This link carries a welding robot's wrist and houses its two motors. x runs forward from the driving hub's face, y left, z up.

- Hub: disc 123.9 × 9 behind x = 0. M5 threads on a 112 circle at 65, 90, 115, 245, 270 and 295° from +y; 5 mm dowel at 0°, 4 mm setting pin at 78°. Eight M4 screw heads stand 4 mm out of its face on a 56 circle. Wires leave on the axis.
- Bend axis: x = 384. Wrist 80 wide, swinging ±140° within 103 mm radius.
- Left: 62 mm reducer under a 75 mm cap seated at y = 49; six M3 on a 69 circle; 3 mm setting pin at z = 37.5.
- Right: 72 × 9 bearing from y = −43, free to slide.
- Motors, 40 square, 96 long, crosswise: x = 188.4 (face y = 44) and 114 (y = −44); plate screws M4, z = ±29.
- Side covers: y = ±55; M4 at x = 60, 169, 326, z = ±32.
- 400 N across the bend axis; 56 N m twist.
- 1,500 yearly; low tooling cost.

A light hollow link with two large side openings suits a sand casting in A356 with two cores, and its patterns are cheap at 1,500 a year.

The root is a 124 mm cup over the hub. Its screws stand in two groups, above and below, where the fork leaves room for a driver. A round neck then widens into the fork.

The motors go in from both sides, so only skins about 6 mm thick, above and below, carry the load past a 178 mm window. Each takes 200 N and bends over half that length: 200 × 89 / 636 mm³ is about 28 MPa.

Between the cheeks the casting is scooped out toward the root above and below, to pass the swinging wrist. The cheeks' inner faces are milled 82 mm apart, 1 mm clear of the wrist on each side. Both cheeks are bored in line from one side, which keeps the bend axis straight.

The left cheek's setting pin stands at z = 34.5, where the cap and the wrist have their holes, and not at the brief's 37.5. There it reaches 36 mm from the bend axis and goes in 2 mm clear of the wall of the cap's 76 mm recess. At 37.5 it would reach 39 mm, and that wall would cover 1 mm of it. The lead engineer is asked to correct the brief's figure.

The part in FreeCAD (millimetres):

```python
"""Forearm. The hub's face, x = 0 in the brief, lies at x = 266 here."""

import math

import FreeCAD as App
import Part
from FreeCAD import Vector

WRIST_X = 650
DRAFT, STOCK = 1.5, 3  # sand castings
LEAD_IN = 0.5
PITCH = {3: 0.5, 4: 0.7, 5: 0.8, 6: 1, 8: 1.25, 10: 1.5, 12: 1.75, 16: 2}
TAP_DRILL = {3: 2.5, 4: 3.3, 5: 4.2, 6: 5, 8: 6.8, 10: 8.5, 12: 10.2, 16: 14}
CLEARANCE = {3: 3.4, 4: 4.5, 5: 5.5, 6: 6.6, 8: 9, 10: 11, 12: 13.5, 16: 18}
ZERO_PINS = {1: 6, 2: 6, 3: 6, 4: 4, 5: 3, 6: 3}  # a pin of this size drops through both links of an axis at its zero, where the encoder is set; on J6 it stands in a gauge on the tool flange
WAVE_17_D, WAVE_20_LENGTH = 62, 42
BEARING_6811 = (55, 72, 9)
FLOAT = 0.02
CHEEK_BORE_D = BEARING_6811[1] + FLOAT
J4_REDUCER_X = 215
ROOT_X = J4_REDUCER_X + WAVE_20_LENGTH
ROOT_RIM_X = ROOT_X + 0.5
J4_HUB_D = 124
J4_HUB_T = 9
ROOT_BORE = 68
ROOT_DOWEL = (5, 16)
ROOT_SEAT_X = ROOT_X + J4_HUB_T
ROOT_D, ROOT_PCD, ROOT_ANGLES, NECK_X, NECK_R, BACK_FACE_W = 132, 112, (65, 90, 115, 245, 270, 295), 274, 50, 5  # the screws stand where the fork leaves a driver room
FORK_HALF, FORK_R, FORK_WALL, GAP_HALF, CROTCH_X, SCOOP_X = 55, 42, 6, 41, 556, 503
GAP_MILLED_X, GAP_CORNER_R = 572, 9.525  # from here on the cheeks' inner faces are milled
FLARE = ((280, 49.5, 49, 47), (292, 52, 46, 37), (304, 56, 43.6, 18), (316, 58, 42.3, 6), (328, FORK_HALF + STOCK, FORK_R, 4))  # from the round neck to the fork: x, half width, half height, corner
COVER_X = 313
COVER_SCREW_XS, COVER_SCREW_Z = (326, 435, 592), 32
J5_MOTOR_X = 454.4
J6_MOTOR_X = 380
MOTOR_SEAT_Y = 44
PLATE_SCREW_Z = 29
CHEEK_SEAT_Y = 49
J5_CAP_D = 75
J5_CAP_PCD = 69


def polar(r, angle):
    return r * math.cos(math.radians(angle)), r * math.sin(math.radians(angle))


def bolt_circle(pcd, count, start=0, about=(0, 0)):
    return [(about[0] + u, about[1] + v) for u, v in (polar(pcd / 2, start + 360 * k / count) for k in range(count))]


def seat(point, out):
    """A place whose z points out of the work."""
    return App.Placement(Vector(*point), App.Rotation(Vector(0, 0, 1), Vector(*out)))


def on_x(x, points, way=1):
    return [seat((x, u, v), (way, 0, 0)) for u, v in points]


def on_y(y, points, way=-1):
    return [seat((u, y, v), (0, way, 0)) for u, v in points]


def side(y):
    """The plane at y, with x and z as its axes; it looks toward -y."""
    return App.Placement(Vector(0, y, 0), App.Rotation(Vector(1, 0, 0), 90))


def outline(points):
    """A face from corners (u, v) or (u, v, radius)."""
    spots, runs = [Vector(p[0], p[1], 0) for p in points], []
    for k, p in enumerate(spots):
        r = points[k][2] if len(points[k]) > 2 else 0
        if not r:
            runs.append((p,))
            continue
        a, b = (spots[k - 1] - p).normalize(), (spots[(k + 1) % len(spots)] - p).normalize()
        half = a.getAngle(b) / 2
        reach = r / math.tan(half)
        runs.append((p + a * reach, p + (a + b).normalize() * (r / math.sin(half) - r), p + b * reach))
    edges = []
    for run, following in zip(runs, runs[1:] + runs[:1]):
        if len(run) == 3:
            edges.append(Part.Arc(*run).toShape())
        if (run[-1] - following[0]).Length > 1e-5:
            edges.append(Part.LineSegment(run[-1], following[0]).toShape())
    return Part.Face(Part.Wire(edges))


def oblong(u0, u1, v0, v1, r=0):
    return outline([(u0, v0, r), (u1, v0, r), (u1, v1, r), (u0, v1, r)])


def slot(a, b, w):
    a, b = Vector(a[0], a[1], 0), Vector(b[0], b[1], 0)
    along = (b - a).normalize() * (w / 2)
    across = Vector(-along.y, along.x, 0)
    return Part.Face(Part.Wire([
        Part.Arc(b - across, b + along, b + across).toShape(),
        Part.LineSegment(b + across, a + across).toShape(),
        Part.Arc(a + across, a - along, a - across).toShape(),
        Part.LineSegment(a - across, b - across).toShape(),
    ]))


def through(face, y0, y1):
    """The solid from y0 to y1 over a face drawn in x and z."""
    return face.transformed(side(y0).toMatrix()).extrude(Vector(0, y1 - y0, 0))


def loft(sections, ruled=False):
    return Part.makeLoft([s.OuterWire for s in sections], True, ruled, False, 8)


def lathed(points):
    """A round piece about z, from its half section in (diameter, z) or (diameter, z, radius)."""
    section = outline([(p[0] / 2, *p[1:]) for p in points]).transformed(side(0).toMatrix())
    return section.revolve(Vector(0, 0, 0), Vector(0, 0, 1), 360)


def sink(work, seats, points):
    """Cuts a round hole of that half section (z negative into the work) at each seat."""
    cutter = lathed(points)
    return work.cut([cutter.transformed(s.toMatrix()) for s in seats])


def bore(work, seats, d, depth, lead=0):
    return sink(work, seats, [(0, 0), (d + 2 * lead, 0), *([(d, -lead)] if lead else []), (d, -depth), (0, -depth)])


def drill_depth(m, depth):
    return depth + math.ceil(4 * PITCH[m])


def tap(work, seats, m, depth, through=False):
    d, deep = TAP_DRILL[m], drill_depth(m, depth)
    return sink(work, seats, [(0, 0), (m, 0), (m, -depth), *([(0, -depth)] if through else [(d, -depth), (d, -deep), (0, -deep - 0.182 * d)])])


J5_AT = (WRIST_X, 0)
ROOT_SCREWS, ROOT_DOWEL_AT, J4_ZERO_AT = [polar(ROOT_PCD / 2, a) for a in ROOT_ANGLES], (ROOT_PCD / 2, 0), polar(ROOT_PCD / 2, 78)
COVER_SCREWS = [(x, way * COVER_SCREW_Z) for x in COVER_SCREW_XS for way in (-1, 1)]
WRIST_MOTORS = ((J5_MOTOR_X, 1), (J6_MOTOR_X, -1))  # place, and the side that its belt runs on
PLATE_SCREWS = [s for x, way in WRIST_MOTORS for s in on_y(way * MOTOR_SEAT_Y, [(x, z) for z in (-PLATE_SCREW_Z, PLATE_SCREW_Z)], way)]
J5_CAP_SCREWS = on_y(CHEEK_SEAT_Y, bolt_circle(J5_CAP_PCD, 6, 0, J5_AT), 1)
J5_ZERO_AT = (0, J5_CAP_PCD / 2)


def fork_gap(z):
    """The plan of the gap between the cheeks at that height, as cast: it opens toward the elbow in a scoop."""
    rise = max(abs(z) - 8, 0) / (FORK_R + 1 - 8)
    x = CROTCH_X + (SCOOP_X - CROTCH_X) * rise - 0.03 * min(abs(z), 8)
    half = GAP_HALF - STOCK + abs(z) * math.tan(math.radians(DRAFT))
    r = 24 + 13 * rise
    return outline([(x, -half, r), (WRIST_X + 60, -half), (WRIST_X + 60, half), (x, half, r)]).translated(Vector(0, 0, z))


def fork_section(x, half, high, r):
    lean = half - high * math.tan(math.radians(DRAFT))
    section = outline([(half, 0), (lean, high, r), (-lean, high, r), (-half, 0), (-lean, -high, r), (lean, -high, r)])
    # drawn in y and z, looking toward +x
    return section.transformed(App.Placement(Vector(x, 0, 0), App.Rotation(Vector(1, 1, 1), 120)).toMatrix())


def forearm_skin():
    fork = fork_section(*FLARE[-1]).extrude(Vector(WRIST_X, 0, 0))
    fork = fork.common(through(slot((NECK_X, 0), J5_AT, 2 * FORK_R + 1), -FORK_HALF - 10, FORK_HALF + 10))
    flare = loft([fork_section(*row) for row in FLARE])
    root = lathed([(0, ROOT_RIM_X - STOCK - 3), (ROOT_D, ROOT_RIM_X - STOCK), (ROOT_D, NECK_X + 2), (2 * NECK_R, NECK_X + STOCK),
                   (2 * NECK_R, FLARE[0][0] + 1), (2 * NECK_R - 12, FLARE[0][0] + 4), (0, FLARE[0][0] + 4)])
    root = root.transformed(seat((0, 0, 0), (1, 0, 0)).toMatrix())
    gap = loft([fork_gap(z) for z in (-FORK_R - 1, -8, 0, 8, FORK_R + 1)], ruled=True)
    return fork.fuse(flare).fuse(root).removeSplitter().cut(gap)


def forearm_cores():
    """The motors' room, open to both sides and through the root; and the bores of the cheeks."""
    inside = FORK_R - FORK_WALL
    reach = FORK_HALF + 25
    room = through(outline([(COVER_X + 6, -inside, 8), (SCOOP_X - 6, -inside, 12), (CROTCH_X - 9, -6, 6), (CROTCH_X - 9, 6, 6),
                            (SCOOP_X - 6, inside, 12), (COVER_X + 6, inside, 8)]), -reach, reach)
    cup, floor = J4_HUB_D - 2 * STOCK, ROOT_SEAT_X - STOCK
    root = lathed([(0, ROOT_X - 30), (cup, ROOT_X - 30), (cup, floor, 2), (ROOT_BORE, floor), (ROOT_BORE, COVER_X + 20), (0, COVER_X + 20)])
    room = room.fuse(root.transformed(seat((0, 0, 0), (1, 0, 0)).toMatrix()))
    bosses = []
    for x, z in COVER_SCREWS[:4]:
        for way in (-1, 1):
            y = way * (FORK_HALF + STOCK + 1)
            bosses.append(through(slot((x, z), (x, z * 1.3), 12), y, y - 20 * way))
    for s in PLATE_SCREWS:
        x, y, z = s.Base
        top = y + math.copysign(2, y)
        bosses.append(through(slot((x, z), (x, z * 1.4), 12), top, top - math.copysign(22, y)))
    for boss in bosses:
        room = room.cut(boss)
    cheeks = Part.makeCylinder(WAVE_17_D / 2 - STOCK, 2 * reach, Vector(WRIST_X, -reach, 0), Vector(0, 1, 0))
    return [room.removeSplitter(), cheeks]


def make_forearm():
    part = forearm_skin()
    for core in forearm_cores():
        part = part.cut(core)
    for way in (1, -1):
        part = part.cut(through(oblong(FLARE[0][0], WRIST_X + 60, -60, 60), way * FORK_HALF, way * (FORK_HALF + 10)))
    # root: the cup that takes the hub, and the back face under the screws' heads
    part = part.cut(Part.makeBox(20, ROOT_D + 20, ROOT_D + 20, Vector(ROOT_RIM_X - 20, -ROOT_D / 2 - 10, -ROOT_D / 2 - 10)))
    part = bore(part, on_x(ROOT_RIM_X, [(0, 0)], -1), J4_HUB_D, ROOT_SEAT_X - ROOT_RIM_X, lead=LEAD_IN)
    neck, out = Vector(NECK_X, 0, 0), Vector(1, 0, 0)
    back_face = Part.makeCylinder(ROOT_D / 2 + 1, BACK_FACE_W, neck, out)
    part = part.cut(back_face.cut(Part.makeCylinder(NECK_R + 0.5, BACK_FACE_W, neck, out)))
    part = bore(part, on_x(NECK_X, ROOT_SCREWS), CLEARANCE[5], NECK_X - ROOT_SEAT_X)
    part = bore(part, on_x(NECK_X, [ROOT_DOWEL_AT]), ROOT_DOWEL[0], NECK_X - ROOT_SEAT_X)
    part = bore(part, on_x(NECK_X, [J4_ZERO_AT]), ZERO_PINS[4], NECK_X - ROOT_SEAT_X)
    # cheeks: milled inside, bored in line
    milled = oblong(GAP_MILLED_X, WRIST_X + 60, -GAP_HALF, GAP_HALF, GAP_CORNER_R).translated(Vector(0, 0, -FORK_R - 1))
    part = part.cut(milled.extrude(Vector(0, 0, 2 * (FORK_R + 1))))
    part = bore(part, on_y(FORK_HALF, [J5_AT], 1), J5_CAP_D + 1, FORK_HALF - CHEEK_SEAT_Y, lead=LEAD_IN)
    part = bore(part, on_y(CHEEK_SEAT_Y, [J5_AT], 1), WAVE_17_D, CHEEK_SEAT_Y - GAP_HALF + 1, lead=LEAD_IN)
    part = bore(part, on_y(-FORK_HALF, [J5_AT]), CHEEK_BORE_D, FORK_HALF - GAP_HALF + 1, lead=LEAD_IN)
    part = bore(part, on_y(CHEEK_SEAT_Y, [(WRIST_X, J5_ZERO_AT[1])], 1), ZERO_PINS[5], CHEEK_SEAT_Y - GAP_HALF + 1)
    part = tap(part, [s for way in (1, -1) for s in on_y(way * FORK_HALF, COVER_SCREWS, way)], 4, 8)
    part = tap(part, J5_CAP_SCREWS, 3, 9, through=True)
    for s in PLATE_SCREWS:
        x, y, z = s.Base
        part = part.cut(through(slot((x - 6, z), (x + 6, z), 13), y, y + math.copysign(4, y)))
    part = tap(part, PLATE_SCREWS, 4, 9)
    return part.removeSplitter()


result = make_forearm()
Part.show(result)
```
